Round a fixed 20 mm stem turns the shaft of a rotary unit, at up to 250 rpm and with 14 N m from the brake, joining slip ring, encoder and brake to the rotor. Heights from the unit's base: the slip ring lies under 13.5 mm (three M3, radius 16 from 90°), with a cable plug rising at radius 16, 30°; encoder ring, bore 42, from 27.5, and brake disc hang under a face at 36.65 (six M4, radius 26.5 from 0°); the bearing, bore 60, spans 66 to 79; and the rotor cover enters its top down to 76.1 and clamps it (six M5, radius 24.5 from 0°; two pressed 6 mm guide pins, radius 17, 150 and 270°). The shaft goes in from below through a 74 mm bore, later turns in a 44 mm one up to 23 mm, and must pass an eight-wire cable upward; 150 a year.

A thin wall full of holes, a ground bearing seat and six M5 threads that clamp the bearing call for steel: 42CrMo4, turned from tempered bar, then ground on the seat.

The bore is 22 mm, 1 mm clear of the stem all round, and the waist 42 mm, 1 mm clear of the fixed bore. The 8 mm cable duct takes nearly all of the 10 mm wall and leaves 1 mm on either side. The load allows that: even if the duct slit the tube open, 14 N m would give only 3 × 14,000 / (2π × 16 × 10²) = 4 MPa. At the foot a notch 12 mm wide and 12.5 high gives the plug room and ends below the encoder ring.

A 68 mm shoulder carries the bearing's inner ring and still passes the 74 mm bore. The top ends at 76 mm, 0.1 short of the rotor cover, so the M5 screws squeeze the bearing between shoulder and cover. A 64 mm flange, 7.35 thick, is tapped through for the M4 screws.

CAD program (FreeCAD, mm):

```python
"""Hollow shaft."""

import FreeCAD as App
import Part
from FreeCAD import Vector
from math import cos, radians, sin, tan

PITCH = {2.5: 0.45, 3: 0.5, 4: 0.7, 5: 0.8, 6: 1, 7: 1, 8: 1.25, 10: 1.5}  # ISO 261
DRILL_POINT = 140
LEAD = 0.5  # lead-in chamfer
EDGE = 0.3  # broken edge
TIGHT = -0.02  # reamer for an m6 dowel

UP = Vector(0, 0, 1)
DOWN = Vector(0, 0, -1)


def polar(r, angle, z=0):
    return Vector(r * cos(radians(angle)), r * sin(radians(angle)), z)


def circle_of(pattern, z):
    """The spots of a bolt circle (radius, count, first angle)."""
    r, count, first = pattern
    return [polar(r, first + k * 360 / count, z) for k in range(count)]


SHAFT_R, SHAFT_BORE_R, SHAFT_FOOT, SHAFT_TOP = 21, 11, 13.5, 76
DUCT_R, DUCT_D, WIRE_ANGLE = 16, 8, 30  # wire duct in the shaft's wall
RISER_D = 12
BEARING_R = 30
BEARING_Z = 66
BRAKE_LIFT = 0.5
BRAKE_DISC_T = 0.5
BRAKE_SEAT_Z = 38
LINING_T = 1
LINING_BOND = 0.1
LINING_H = LINING_T + LINING_BOND
BRAKE_FACE_Z = BRAKE_SEAT_Z - BRAKE_DISC_T - 2 * LINING_H  # the piston's face with the brake on
BRAKE_DISC_Z = BRAKE_FACE_Z + LINING_H - BRAKE_LIFT / 2  # released, the disc runs midway between the linings
PLUG_NOTCH_H = 12.5
DISC_CIRCLE = (26.5, 6, 0)
SHAFT_CIRCLE = (24.5, 6, 0)
PLATTER_CIRCLE = (DUCT_R, 3, 90)
ROTOR_PINS = ((17, 1, 150), (17, 1, 270))
ROTOR_PIN_D = 6
ROTOR_PIN_Z = 62


def chamfered(corners):
    """The plain corners of an outline whose corners (x, z, size) are chamfered."""
    out = []
    for before, here, after in zip(corners[-1:] + corners[:-1], corners, corners[1:] + corners[:1]):
        at = Vector(here[0], 0, here[1])
        if len(here) == 2:
            out.append(at)
        else:
            for other in (before, after):
                along = (Vector(other[0], 0, other[1]) - at).normalize()
                out.append(at + along * here[2])
    return out


def turned(corners):
    """The piece turned about Z from its half section."""
    points = chamfered(corners)
    section = Part.Face(Part.makePolygon(points + points[:1]))
    return section.revolve(Vector(0, 0, 0), UP, 360)


def hole_form(d, depth, thread=0, sink=0, through=False):
    """What drill, countersink and tap take out of one hole."""
    wall = [(sink / 2, 0), (d / 2, (sink - d) / 2)] if sink else [(d / 2, 0)]
    if 0 < thread < depth:
        core = round(d - PITCH[d] + 0.001, 2 if d <= 3 else 1)
        wall += [(d / 2, thread), (core / 2, thread)]
    r = wall[-1][0]
    point = 0 if through else r / tan(radians(DRILL_POINT / 2))
    return turned([(0, 0), *wall, (r, depth), (0, depth + point)])


def holes(patterns):
    """The solids to subtract for these patterns."""
    forms = []
    for spots, way, form in patterns:
        for spot in spots:
            hole = form.copy()
            hole.Placement = App.Placement(spot, App.Rotation(UP, way))
            forms.append(hole)
    return forms


SHAFT_FLANGE_R, SHAFT_FLANGE_TOP, SHOULDER_R, SHOULDER_FOOT = 32, 44, 34, BEARING_Z - 4
SHAFT_FLANGE_Z = BRAKE_DISC_Z + BRAKE_DISC_T
SHAFT_FLANGE_T = SHAFT_FLANGE_TOP - SHAFT_FLANGE_Z
SHAFT_SECTION = [
    (SHAFT_BORE_R, SHAFT_FOOT, EDGE), (SHAFT_R, SHAFT_FOOT, 1), (SHAFT_R, SHAFT_FLANGE_Z), (SHAFT_FLANGE_R, SHAFT_FLANGE_Z, EDGE), (SHAFT_FLANGE_R, SHAFT_FLANGE_TOP),
    (SHAFT_R, SHAFT_FLANGE_TOP), (SHAFT_R, SHOULDER_FOOT), (SHOULDER_R, SHOULDER_FOOT), (SHOULDER_R, BEARING_Z, EDGE), (BEARING_R, BEARING_Z),
    (BEARING_R, SHAFT_TOP, LEAD), (SHAFT_BORE_R, SHAFT_TOP)]
SHAFT_HOLES = [
    # flange threads
    (circle_of(SHAFT_CIRCLE, SHAFT_TOP), DOWN, hole_form(5, 11.5, thread=9)),
    # wire duct
    ([polar(DUCT_R, WIRE_ANGLE, SHAFT_TOP)], DOWN, hole_form(DUCT_D, SHAFT_TOP - SHAFT_FOOT - PLUG_NOTCH_H, through=True)),
    # dowel holes
    *[(circle_of(pin, SHAFT_TOP), DOWN, hole_form(ROTOR_PIN_D + TIGHT, SHAFT_TOP - ROTOR_PIN_Z + 1.5, sink=ROTOR_PIN_D + 2 * EDGE)) for pin in ROTOR_PINS],
    # brake disc threads
    (circle_of(DISC_CIRCLE, SHAFT_FLANGE_Z), UP, hole_form(4, SHAFT_FLANGE_T, thread=SHAFT_FLANGE_T, through=True)),
    # platter threads
    (circle_of(PLATTER_CIRCLE, SHAFT_FOOT), UP, hole_form(3, 9, thread=7))]


def plug_notch():
    """A notch through the wall, from inside the bore to outside the shaft."""
    notch = Part.makeBox(SHAFT_R + 1 - 8, RISER_D, PLUG_NOTCH_H, Vector(8, -RISER_D / 2, SHAFT_FOOT))
    return notch.rotated(Vector(0, 0, 0), UP, WIRE_ANGLE)


part = turned(SHAFT_SECTION)
part = part.cut(plug_notch())
part = part.cut(holes(SHAFT_HOLES))

result = part.removeSplitter()
Part.show(result)
```
